A driverless pallet stacker stands on two support legs, each built round a pair of these bars, 96 mm apart. Heights z are from the floor; x = 0 is the fork heel, and the legs point to -x.

A 20 mm pivot pin for the load rollers crosses both bars at x = -605, z = 40. It pushes each bar up with 3.8 kN. Two 10 mm plates, 96 mm wide, join the pair: at z = 24 to 34 from x = -490 to 62, and at z = 54 to 64 from x = -422 to 130.

The chassis offers a floor plate at z = 24 to 44 from x = 62 forward, which may be slotted as far as x = 130, and an upright wall at x = 192 that starts at z = 44. The lowered forks hang above: underside at z = 78 up to x = 28, rising to z = 104 at x = 66, then straight up. Their sides come down 24 mm outside the 96 mm gap. Stay 4 mm clear of them and 15 mm off the floor. We need 1,600 a year.

Between floor and forks I use z = 20 to 66. At x = 0, where the top edge starts to rise, the pin's 3.8 kN makes 2.3 kN m. A 20 x 46 mm bar alone would reach 326 MPa there, close to the yield of S355. Working as a box with the two joining plates, it sees about 140 MPa.

The bar keeps its full depth through the slot in the floor plate to x = 130. There it steps up to z = 44, rests on the plate and runs to the wall. Its top edge climbs from x = 0 to z = 230, which gives the wall weld 186 mm of height. A 90 mm radius eases that climb and still clears the forks.

It is one flat profile, laser-cut from 20 mm S355, with its edges broken by 0.3 mm. The pin's hole is reamed to 20 mm after welding, because the heat would pull two finished holes out of line. The free end is bevelled underneath, 12 mm over 40.

The model, in OpenSCAD:

```openscad
// Leg bar.

$fn = 180;

DEBURR = 0.3;  // edge break on plates that a hand meets and the tumbler cannot take
AXLE_X = -605;
LEG_END = -730;
LEG_Z = 20;
LEG_TOP = 66;
LEG_HEEL = 230;
LEG_T = 20;
LEG_KNEE = 60;
LAP_X = 130;
ROLLER_D = 80;
PIN_D = 20;
WALL_X = 192;
TIE_Z = 24;
TIE_T = 20;
MAST_Z = TIE_Z + TIE_T;

function direction(angle) = [cos(angle), sin(angle)];

// Points through counterclockwise corners [u, v], or [u, v, radius] where they are rounded, moved inward by inset.
function outline(corners, inset = 0) = [
    let (n = len(corners))
    for (i = [0 : n - 1])
        let (
            c = corners[i],
            before = corners[(i + n - 1) % n],
            after = corners[(i + 1) % n],
            p = [c[0], c[1]],
            a = [c[0] - before[0], c[1] - before[1]],
            b = [after[0] - c[0], after[1] - c[1]],
            turn = atan2(a[0] * b[1] - a[1] * b[0], a * b),
            normal = atan2(a[1], a[0]) - 90,
            miter = direction(normal + turn / 2) / cos(turn / 2),
            r = len(c) > 2 ? sign(turn) * c[2] : 0,
            steps = ceil(abs(turn) * $fn / 360)
        )
        each r == 0
            ? [p - inset * miter]
            : [for (k = [0 : steps]) p - r * miter + (r - inset) * direction(normal + turn * k / steps)]
];

// A plate t thick, centred on its sketch plane, with its outline chamfered on both faces.
module plate(corners, t, size) {
    outer = outline(corners);
    inner = outline(corners, size);
    n = len(outer);
    points = concat(
        [for (q = inner) [q[0], q[1], -t / 2]],
        [for (q = outer) [q[0], q[1], -t / 2 + size]],
        [for (q = outer) [q[0], q[1], t / 2 - size]],
        [for (q = inner) [q[0], q[1], t / 2]]
    );
    sides = [
        for (k = [0 : 2], i = [0 : n - 1])
            let (j = (i + 1) % n)
            each [
                [k * n + i, (k + 1) * n + i, (k + 1) * n + j],
                [k * n + i, (k + 1) * n + j, k * n + j]
            ]
    ];
    polyhedron(
        points = points,
        faces = concat(
            [[for (i = [0 : n - 1]) i]],
            sides,
            [[for (i = [n - 1 : -1 : 0]) 3 * n + i]]
        ),
        convexity = 6
    );
}

// sketches in (x, z); heights run toward the right side
rotate([90, 0, 0])
    difference() {
        plate([
            [LEG_END, LEG_Z + 12, 5],
            [LEG_END + 40, LEG_Z, 40],
            [LAP_X, LEG_Z, 3],
            [LAP_X, MAST_Z],
            [WALL_X, MAST_Z],
            [WALL_X, LEG_HEEL],
            [LAP_X, LEG_HEEL, 20],
            [LEG_KNEE, LEG_TOP, 90],
            [LEG_END, LEG_TOP, 10]
        ], LEG_T, DEBURR);
        translate([AXLE_X, ROLLER_D / 2, 0])
            cylinder(d = PIN_D, h = 2 * LEG_T, center = true);
    }
```
